Please design the piece that keeps a steel link on its crank pin in a robot's knee.

The pin is 15.98 mm in diameter and ends in a flat face with a blind reamed hole, 5.97 mm across and 6 mm deep. The link swings on the pin through 135 degrees. Its outer face is bare steel round an 18 mm hole and lies 0.2 mm below the pin's end. A fixed aluminium plate passes 1.8 mm beyond the pin's end, and nothing may rub on it.

The link's 12 kN acts across the pin. Endwise there is only the light push of a link that wanders. It is fitted once, at the bench with an arbor press, and there is no room for a tool afterwards. We need 40 a year.

With 1.8 mm to the plate, a screw head or a circlip with its groove is hard to fit. A turned plug with a thin flat head does it: 1.3 mm thick, leaving 0.5 mm free.

The head is 21 mm across, so it overlaps the link's 18 mm hole by 1.5 mm all round. The shank is 6.01 mm, which gives 0.04 mm of interference in the reamed hole, with a 0.4 mm lead to start it. It goes in 5 mm, so it doesn't touch the bottom. If it ever worked loose, the plate would stop it after 0.5 mm, with most of the shank still in its hole.

Brass C360 suits the job because the steel link rubs on the head, and brass on steel doesn't seize. It also turns quickly from bar.

The part in CadQuery (millimetres):

```python
"""Link plug."""

import cadquery as cq

LEAD = 0.4  # lead-in chamfer of seats, pilots and pins
TIGHT = 0.04
DOWEL = 6
DOWEL_SEAT = {2.5: 2.48, 3: 2.98, 4: 3.975, 5: 4.97, 6: 5.97}  # the reamed hole that holds a dowel

LINK_HEAD, LINK_HEAD_T = 21, 1.3
LINK_PLUG_LENGTH = 5  # keeps the link on the crank pin, and the thigh plate keeps it in


def pin_shank(depth, seat_d, neck, tight=TIGHT):
    """A pin's profile, from its pressed end to the shoulder that it stops on."""
    r = (seat_d + tight) / 2
    return [(0, -depth), (r - LEAD, -depth), (r, LEAD - depth), (r, 0), (neck / 2, 0)]


result = (
    cq.Workplane("XZ")
    .polyline(
        pin_shank(LINK_PLUG_LENGTH, DOWEL_SEAT[DOWEL], LINK_HEAD)
        + [(LINK_HEAD / 2, LINK_HEAD_T), (0, LINK_HEAD_T)]
    )
    .close()
    .revolve(360, (0, 0), (0, 1))
)
```
